Four posts carry the load deck of a mobile robot inside its cabinet. Heights are from the ground.

- Each stands on a steel foot plate with its top at 251 mm and supports a steel rail with its underside at 617 mm.
- On the vehicle's left, two of the posts also carry an equipment panel on their outer faces. It is fixed with M4 screws at heights of 290 and 590 mm and must be removable.
- Load per post: 1.5 kN down, with the deck's 300 kg off centre, and 100 N sideways at the top when the vehicle brakes.
- The same frame carries the robot's arm. Plates tie the arm's seat to the front rail, so the two front posts also take a share of the arm's moment, which is up to 200 Nm.
- The steel around it is welded and coated as one frame.
- Dry indoor use.
- 400 posts a year; one part number is wanted.

A 366 mm length of 30 × 30 × 2 mm square tube, sawn to size, fills the gap between foot plate and rail and welds to both. It is S235, like the steel round it, and is powder coated with the frame.

Taken as a free-standing post, 100 N at the top gives 37 Nm at the foot, or about 20 MPa. The 1.5 kN adds some 7 MPa. Even if the two front posts took the arm's whole moment in bending, 100 Nm each would add 55 MPa. That makes 82 MPa in all, about a third of S235's yield. That is low, but a flat 30 mm face is also useful for the panel.

A 2 mm wall is too thin for a lasting M4 thread, so two 6 mm holes take blind rivet nuts. They lie 39 and 339 mm from the lower end, each with a small countersink so that the nut's head sits flush. Only the posts behind the panel get nuts. The other two keep empty holes, which is cheaper than a second part.

CAD program (CadQuery, mm):

```python
"""Upright. z runs up from its lower end, which stands 251 mm above the ground."""

import cadquery as cq

CABINET_Z = 247
DECK_Z = 650
DECK_T = 3
TUBE, TUBE_WALL, RIVET_NUT = 30, 2, (6, 7, 10)  # of an M4 rivet nut: shank, head, length
FRAME_FOOT = 4

FRAME_Z, RAIL_Z = CABINET_Z + FRAME_FOOT, DECK_Z - DECK_T - TUBE / 2
UPRIGHT_LENGTH = RAIL_Z - TUBE / 2 - FRAME_Z
PANEL_Z = (290, 590)


def rounded_bar(width, radius, length):
    return cq.Workplane("XY").rect(width, width).extrude(length).edges("|Z").fillet(radius)


def square_tube(length, heights):
    """A tube with countersunk holes for rivet nuts in its -x wall."""
    bore = rounded_bar(TUBE - 2 * TUBE_WALL, TUBE_WALL, length)
    return (
        rounded_bar(TUBE, 2 * TUBE_WALL, length)
        .cut(bore)
        .copyWorkplane(cq.Workplane("ZY", origin=(-TUBE / 2, 0, 0)))
        .pushPoints([(z, 0) for z in heights])
        .cskHole(RIVET_NUT[0], RIVET_NUT[1], 90, depth=TUBE / 2)
    )


result = square_tube(UPRIGHT_LENGTH, [z - FRAME_Z for z in PANEL_Z])
```
